Behind the vertical seam between a robot's left side shell and its removable rear shell goes a backing piece, which stays with the side shell when the rear one comes off. With x to the left, y back and z up from the floor, the rear shell ends at x 116.7 and the side shell starts at x 118.3. Both are 1.9 mm thick, and their outer skin follows |x/a|^3.1 + |y/b|^3.1 = 1, with a and b 232.8 and 252.6 mm at z 504, 224.0 and 242.6 at z 652, and 195.6 and 212.5 at z 800. The rear shell has an M4 screw at x 107, z 652, square to the skin, which is undone at each service. A similar piece ends at z 496. We need 100 a year.

The seam curves in two directions, so I print the strip in PA12 powder to the shells' inner form. A bent metal strip would have to be fitted to each shell.

It runs from z 504 to 800 and from x 98 to 132. That gives about 14 mm of width to bond under the side shell and 19 mm behind the rear shell. It is 3 mm thick and lies 0.1 mm clear of the inner skin, which is the glue line.

At the screw a 12 mm boss stands right up to the rear shell's inner face, so the shell is drawn onto the boss and not across the glue gap. The boss reaches about 11 mm below the outer skin. Since the screw is undone often, it gets a metal M4 insert, 6 mm long, set with heat in a 5 mm hole and 0.2 mm below the boss's face.

The model, in CadQuery:

```python
"""Upper left strip."""

import math
import cadquery as cq

Z = cq.Vector(0, 0, 1)
SHELL_T = 1.9
INSERT_D, INSERT_L = 4, 6
BOND = 0.1
EGG = [(30, 196, 237), (250, 223, 249), (480, 233, 253), (720, 214, 232), (920, 150, 164)]  # the back repeats the front
FULLNESS = 3.1
STRIP_XS, STRIP_ZS, STRIP_T, STRIP_FIX_X = (98, 132), (504, 800), 3, 107

TURNS = [math.radians(90 + 7.5 * k) for k in range(48)]


def girth(z):
    """Half width and half depth at a height, on the smooth curve through the rows."""
    return [sum(row[i] * math.prod((z - other[0]) / (row[0] - other[0]) for other in EGG if other is not row) for row in EGG) for i in (1, 2)]


def oval(a, b, turn, n):
    c, s = math.cos(turn), math.sin(turn)
    size = (abs(c) ** n + abs(s) ** n) ** (-1 / n)
    return cq.Vector(a * c * size, b * s * size, 0)


def skin_normal(z, turn):
    point = lambda z, t: oval(*girth(z), t, FULLNESS) + Z * z
    return (point(z, turn + 0.001) - point(z, turn - 0.001)).cross(point(z + 1, turn) - point(z - 1, turn)).normalized()


def skin_point(z, turn, inset=0):
    """The point at that height which lies inset under the skin, measured square to it."""
    normal = skin_normal(z, turn)
    out = cq.Vector(normal.x, normal.y, 0)
    return oval(*girth(z), turn, FULLNESS) + Z * z - out * (inset / out.Length**2)


def skin_place(x, z):
    """The plane on the back at x and z, with its normal pointing out."""
    low, high = 0, math.pi
    for _ in range(30):
        turn = (low + high) / 2
        low, high = (turn, high) if skin_point(z, turn).x > x else (low, turn)
    normal = skin_normal(z, turn)
    return cq.Plane(skin_point(z, turn), Z.cross(normal), normal)


def loop(points):
    return cq.Wire.assembleEdges([cq.Edge.makeSpline(points, periodic=True, parameters=list(range(len(points) + 1)))])


def egg(inset=0):
    return cq.Workplane(obj=cq.Solid.makeLoft([loop([skin_point(z, t, inset) for t in TURNS]) for z in range(10, 941, 93)]))


def seam_strip():
    """Bonded along a side shell's rear edge. It backs the seam, and the rear shell is screwed down on it."""
    fixing = cq.Workplane(skin_place(STRIP_FIX_X, sum(STRIP_ZS) / 2))
    insert_z = -SHELL_T - 0.2
    strip = (
        cq.Workplane("XY")
        .box(STRIP_XS[1] - STRIP_XS[0], 200, STRIP_ZS[1] - STRIP_ZS[0], centered=False)
        .translate((STRIP_XS[0], 100, STRIP_ZS[0]))
        .cut(egg(SHELL_T + BOND + STRIP_T))
        .intersect(egg(SHELL_T + BOND))
    )
    boss = fixing.workplane(offset=insert_z - 9).circle(6).extrude(11).intersect(egg(SHELL_T))
    seat = fixing.workplane(offset=insert_z - INSERT_L - 1.5).circle((INSERT_D + 1) / 2).extrude(INSERT_L + 2.5)
    return strip.union(boss).cut(seat)


result = seam_strip()
```
